We need the gear that drives the flipper's belt wheel on a tracked robot. It sits on the innermost shaft of the front axle, inside a closed, greased gear case.

Distances are from the side plate's outer face, along the shaft. The shaft has a hexagon 10.96 mm across flats from 1 to 8 mm, a round shoulder of 11.9 mm at 8, and a circlip between 0 and 1. The mating pinion has 36 teeth, module 1, 20 degrees, and covers the same 1 to 8 mm. Its axis is 43 mm from ours. Another shaft, 12 mm thick, passes 33 mm from our axis. The next gear starts at 9 mm, and the flange of its bush, 17 mm across, at 8.1 mm.

Peak torque is 15 Nm, in both directions, at up to 210 rpm. We build 120 a year.

A centre distance of 43 mm with 36 teeth on the pinion leaves 50 teeth for this gear. Its 52 mm tip circle passes the neighbouring 12 mm shaft with 1 mm to spare.

At 15 Nm the teeth carry 15 / 0.025 = 600 N. Over 7 mm of width, with a form factor of 0.41, that bends them at about 210 MPa. 42CrMo4 takes this without hardening. The blank is turned, broached and hobbed.

The bore is a hexagon, 11 mm across flats, so no loose key is needed. Shoulder and circlip hold the gear lengthwise.

Six 10 mm holes on a 30 mm circle take out about 26 g. They lie over the flats of the hexagon, where 4.5 mm of metal remains, and leave 3.75 mm under the tooth roots.

The part in CadQuery (millimetres):

```python
"""Inner gear. Z runs outward along the shaft from the side plate's inner face; the outer face, from which the brief measures, is at z = 10."""

from math import acos, cos, degrees, pi, radians, sin, tan
import cadquery as cq

LEAD = 0.5  # the usual lead-in chamfer

DRIVE_TEETH = 50
INNER_GEAR_Z = (11, 18)


def polar(r, angle):
    return r * cos(radians(angle)), r * sin(radians(angle))


def gear(module, teeth, z0, z1, backlash=0.08):
    """Involute teeth of 20 degrees, the first on +X."""
    r, base = module * teeth / 2, module * teeth / 2 * cos(radians(20))
    root, tip, thick = r - 1.25 * module, r + module, module * pi / 2 - backlash
    middle = (root + tip) / 2

    def involute(radius):
        return tan(acos(base / radius)) - acos(base / radius)

    def half(radius):
        return degrees(thick / (2 * r) + involute(r) - involute(radius))

    profile = cq.Workplane("XY", origin=(0, 0, z0)).moveTo(*polar(root, -half(root)))
    for k in range(teeth):
        turn = 360 * k / teeth
        if k > 0:
            profile = profile.lineTo(*polar(root, turn - half(root)))
        profile = (
            profile
            .threePointArc(polar(middle, turn - half(middle)), polar(tip, turn - half(tip)))
            .threePointArc(polar(tip, turn), polar(tip, turn + half(tip)))
            .threePointArc(polar(middle, turn + half(middle)), polar(root, turn + half(root)))
        )
    return profile.close().extrude(z1 - z0)


z0, z1 = INNER_GEAR_Z
tip_radius = 52 / 2

# Ring that chamfers the tooth tips at both ends
lead_in = (
    cq.Workplane("XZ")
    .polyline([
        (tip_radius - LEAD - 1, z0 - 1),
        (tip_radius + 1, z0 + LEAD + 1),
        (tip_radius + 1, z1 - LEAD - 1),
        (tip_radius - LEAD - 1, z1 + 1),
        (tip_radius + 2, z1 + 1),
        (tip_radius + 2, z0 - 1),
    ])
    .close()
    .revolve(360, (0, 0), (0, 1))
)

result = (
    gear(1, DRIVE_TEETH, z0, z1)
    .cut(lead_in)
    .faces(">Z").workplane(origin=(0, 0, 0))
    .polygon(6, 11 / cos(pi / 6))
    .cutThruAll()
    .faces(">Z").workplane(origin=(0, 0, 0))
    .polarArray(30 / 2, 30, 360, 6)
    .circle(10 / 2)
    .cutThruAll()
)
```
